Design the support for the front clamp of an electronics pod, inside the tube cage of an underwater vehicle. The cage's top ring is 22 mm tube in 316; its straight sides run fore and aft, 312 mm to each side of the centreline. Heights count from the plane of the ring's centre. The plastic clamp's flat top lies 2.5 mm below that plane, with two M6 threads, 17 mm deep, 38 mm to each side of the centreline. Foam hangs 3 mm above the plane, with 16 mm holes over the two threads for a key. More foam begins 19 mm ahead of the threads and hangs lower. When the vehicle is lifted roughly, the clamp pulls down with 60 N. Sea water all round; hands reach in here. 20 a year.

Between the clamp's top and the foam there are 5.5 mm, so this is a flat bar 5 mm thick, level with the ring's centre. It is 602 mm long and butts against both tubes, where it is welded; hence 316.

Foam 19 mm ahead limits the width. At 30 mm the edge stays 4 mm clear. Two 6.6 mm holes, 76 mm apart, take the clamp's screws from above.

As if its ends were hinged, 30 N at each screw with a lever of 263 mm bends the bar with 7.9 N m. Across a hole 23.4 × 5 mm remain, which gives 81 MPa, well under the steel's 205 MPa yield. The welded ends lower that further.

The outline is laser-cut from plate with no bends. Both faces then get a 0.4 mm chamfer along the outline, for the hands that reach past it.

The model, in OpenSCAD:

```openscad
// Middle bar. z = 0 is its underside, 2.5 mm below the plane of the ring's centre.

$fn = 96;

SIDES = [1, -1];
CLEAR = 6.6;  // M6
RING_D = 22;
UPPER_RING = [312, 372, 100];
MIDDLE_W = 30;
BAR_T = 5;
EDGE_BREAK = 0.4;  // on the cross bars, which are too long to be tumbled
POD_CLAMP = [140.1, 9, 100, 76, 20];

half = UPPER_RING[0] - RING_D / 2;
eps = 0.01;

// A plate on z = 0 with its top and bottom edges broken.
module plate(length, width, thickness, edge) {
    hull() {
        translate([-length / 2, -width / 2, edge])
            cube([length, width, thickness - 2 * edge]);
        translate([-length / 2 + edge, -width / 2 + edge, 0])
            cube([length - 2 * edge, width - 2 * edge, thickness]);
    }
}

module middle_bar() {
    difference() {
        plate(2 * half, MIDDLE_W, BAR_T, EDGE_BREAK);
        for (s = SIDES)
            translate([s * POD_CLAMP[3] / 2, 0, -eps])
                cylinder(d = CLEAR, h = BAR_T + 2 * eps);
    }
}

middle_bar();
```
